We need the piece that ties the two long rails of a welded machine base together at each end. The rails are tubes 80 mm wide and 100 mm high, with inner faces 340 mm apart. A 16 mm plate lies across the rails and this piece, so all their tops must be level. A pedestal stands on that plate; its outer wall runs across the base 25 mm outboard of this piece's centre line. Along the rails there is 91 mm of room: 44 mm inboard of that centre line, where cables rise through a window in the plate, and 47 mm outboard, where the rails end.

Worst load: 5,200 N·m about the base's long axis, arriving through pedestal walls 290 mm apart. Another crosspiece shares it, but assume that this one takes it all. The base stands indoors on a shop floor. Two per machine, 240 a year.

The rails' own section suits this piece: S235 box, 80 × 100 × 5 mm. It brings the top level with the rails without packing, and the saw needs only one stock. The length is the 340 mm between the rails, cut square so that both ends can be welded all round.

The load is easily carried. The pedestal's walls press 145 mm from the middle, only 25 mm inside the rails. If this piece took the whole couple, each end would carry 5,200 / 0.34 = 15.3 kN. The bending moment is then 15.3 kN × 25 mm = 382 N·m, or 8 MPa in this section.

Welding closes both ends, and the trapped air would expand and blow through the last of the seam. A 5.5 mm vent in the middle of the underside lets it out, where falling dust and spatter can't enter.

The part in CadQuery (millimetres):

```python
"""End member. Its origin lies in its middle; its length runs along z, and y points up."""

import cadquery as cq

CLEAR = {5: 5.5, 6: 6.6, 8: 9.0, 10: 11.0, 12: 13.5, 20: 22.0}
base_w = 500
tube_w, tube_h, tube_wall, tube_r = 80, 100, 5, 7
member_l = base_w - 2 * tube_w


def box_section(width, height, wall, radius, length):
    outer = cq.Workplane("XY").box(width, height, length).edges("|Z").fillet(radius)
    inner = (
        cq.Workplane("XY")
        .box(width - 2 * wall, height - 2 * wall, length)
        .edges("|Z")
        .fillet(radius - wall)
    )
    return outer.cut(inner)


member = box_section(tube_w, tube_h, tube_wall, tube_r, member_l)

# vent for welding
vent = (
    cq.Workplane("XZ", origin=(0, -tube_h / 2, 0))
    .circle(CLEAR[5] / 2)
    .extrude(-(tube_wall + 1))
)
member = member.cut(vent)

result = member
```
